On the axis of a 60 A panel receptacle, one contact passes a control current, under 2 A, from the plug's 6 mm pilot pin to a wire behind.

Depths run from the socket's front face. The nylon carrier stops the contact at 20.5 mm, round a 6.3 mm hole, and the cover's floor at 114.25 mm. Both leave 9.5 mm across. A stainless band, 8 mm wide and 0.5 mm thick, supplies the grip. It works at 8 mm inside diameter and is slightly smaller when free.

Angles are anticlockwise, seen from the plug:

- **0°:** M3 x 8 set screw, 109 mm deep, bearing on the wire; its key slot is fixed.
- **90°:** anti-turn pad on the floor, 3 mm high, 3.25 mm off axis.
- **180°:** wire funnel, 4.7 mm wide at the floor, 1.2 mm off axis. Wire or ferrule is 3 mm at most, stripped 10 mm.

Allow 46 N each way (275 / 6), 5,000 matings and 95 °C. Yearly need: 20,000.

The stops stand 93.75 mm apart, so the sleeve is 93 mm long. Its 9 mm body has 0.25 mm of room all round and can follow the pin. I turn it from free-cutting brass bar, then drill, tap and slit it. Being one piece, it has no joint between fingers and wire pocket.

Two parallel saw cuts, 38 mm deep, divide the 6.1 mm bore into four fingers. At half that length they would be several times as stiff, and would take up much of the band's force. The steel band grips, so the brass need not stay springy at 95 °C. It rides up a nose cone into a groove 0.25 mm deep.

The 3.2 mm wire pocket lies 1.2 mm off axis, in line with the funnel. That leaves 4.1 mm of brass for the M3 thread; a central pocket would leave 2.9 mm. A countersink opens the pocket to 4.8 mm, wider than the funnel's end. A flat at the tail meets the pad and keeps the screw facing its key slot.

The part in build123d (millimetres):

```python
"""Pilot sleeve.

z = 0 is the shoulder where the 9 mm body begins, 44 mm behind the socket's front face; +z faces the plug, and +x is the brief's 0 degrees.
"""

from collections import namedtuple
from math import radians, tan
from build123d import *

PLAY = 0.25
BORE_PLAY, SLIT_W, MOUTH, LAND, EDGE, FLAT, FLAT_L = 0.1, 0.8, 0.5, 0.2, 0.3, 1.5, 3
BOX_H, BOX_CORNER, WIRE_ENTRY = 9.4, 2.5, 0.8
Sleeve = namedtuple("Sleeve", "pin d nose depth slit cuts body tail pocket offset strip screw pitch screw_l screw_at hood key_slot curl")
PILOT = Sleeve(pin=6, d=8.5, nose=23, depth=40, slit=38, cuts=(2, -2), body=9, tail=70, pocket=3.2, offset=1.2, strip=10,
               screw=3, pitch=0.5, screw_l=8, screw_at=5, hood=3.5, key_slot=2.4, curl=12)
BAND_W = 8
BAND_AT = 2.5
GROOVE = 0.25
NOSE_CONE = 2
UP, DOWN = (Align.CENTER, Align.CENTER, Align.MIN), (Align.CENTER, Align.CENTER, Align.MAX)


def turned(outline):
    """An outline of (radius, z), revolved about the axis."""
    with BuildPart() as body:
        with BuildSketch(Plane.XZ):
            Polygon(*outline, align=None)
        revolve(axis=Axis.Z)
    return body.part


def wire_box(s):
    """The wire pocket of the larger power and earth sleeves; the pilot sleeve does not use it."""
    with BuildPart() as box:
        with BuildSketch():
            RectangleRounded(BOX_H, s.pocket, BOX_CORNER)
        extrude(amount=-s.strip)
        with BuildSketch():
            RectangleRounded(BOX_H + 2 * WIRE_ENTRY, s.pocket + 2 * WIRE_ENTRY, BOX_CORNER + WIRE_ENTRY)
        extrude(amount=-2 * WIRE_ENTRY, taper=45)
    return box.part


def key_flat(s, z, play=0):
    """The flat on a sleeve's end, and the pad in its cup that keeps it from turning."""
    with BuildPart() as block, Locations((0, s.body / 2 - FLAT + play, z)):
        Box(s.body, 2 * FLAT, FLAT_L, align=(Align.CENTER, Align.MIN, Align.MIN))
    return block.part


def drilled(d, depth, mouth):
    """A countersunk blind hole that ends in a 140 degree point."""
    r = d / 2
    return turned([(0, 0), (r + mouth, 0), (r, -mouth), (r, -depth), (0, -depth - r * tan(radians(20)))])


s = PILOT

r, body, bore = s.d / 2, s.body / 2, s.pin + BORE_PLAY
with BuildPart() as sleeve:
    add(turned([(0, -s.tail), (body, -s.tail), (body, 0), (r, 0), (r, s.nose - NOSE_CONE),
                (bore / 2 + MOUTH + LAND, s.nose), (0, s.nose)]))
    chamfer(sleeve.edges().filter_by(GeomType.CIRCLE).sort_by(Axis.Z)[0], EDGE)
    with BuildSketch(Plane.XY.offset(s.nose - BAND_AT)):
        Circle(body)
        Circle(r - GROOVE, mode=Mode.SUBTRACT)
    extrude(amount=-BAND_W - PLAY, mode=Mode.SUBTRACT)
    with Locations((0, 0, s.nose)):
        add(drilled(bore, s.depth, MOUTH), mode=Mode.SUBTRACT)
        with Locations(*[(x, 0) for x in s.cuts]):
            Box(SLIT_W, 2 * s.body, s.slit, align=DOWN, mode=Mode.SUBTRACT)
    add(key_flat(s, -s.tail), mode=Mode.SUBTRACT)
    with Locations(Pos(-s.offset, 0, -s.tail) * Rot(180, 0, 0)):
        add(drilled(s.pocket, s.strip, WIRE_ENTRY) if s is PILOT else wire_box(s), mode=Mode.SUBTRACT)
    with Locations(Pos(-s.offset, 0, s.screw_at - s.tail) * Rot(0, 90, 0)):
        Cylinder(s.screw / 2, s.body, align=UP, mode=Mode.SUBTRACT)

result = sleeve.part
```
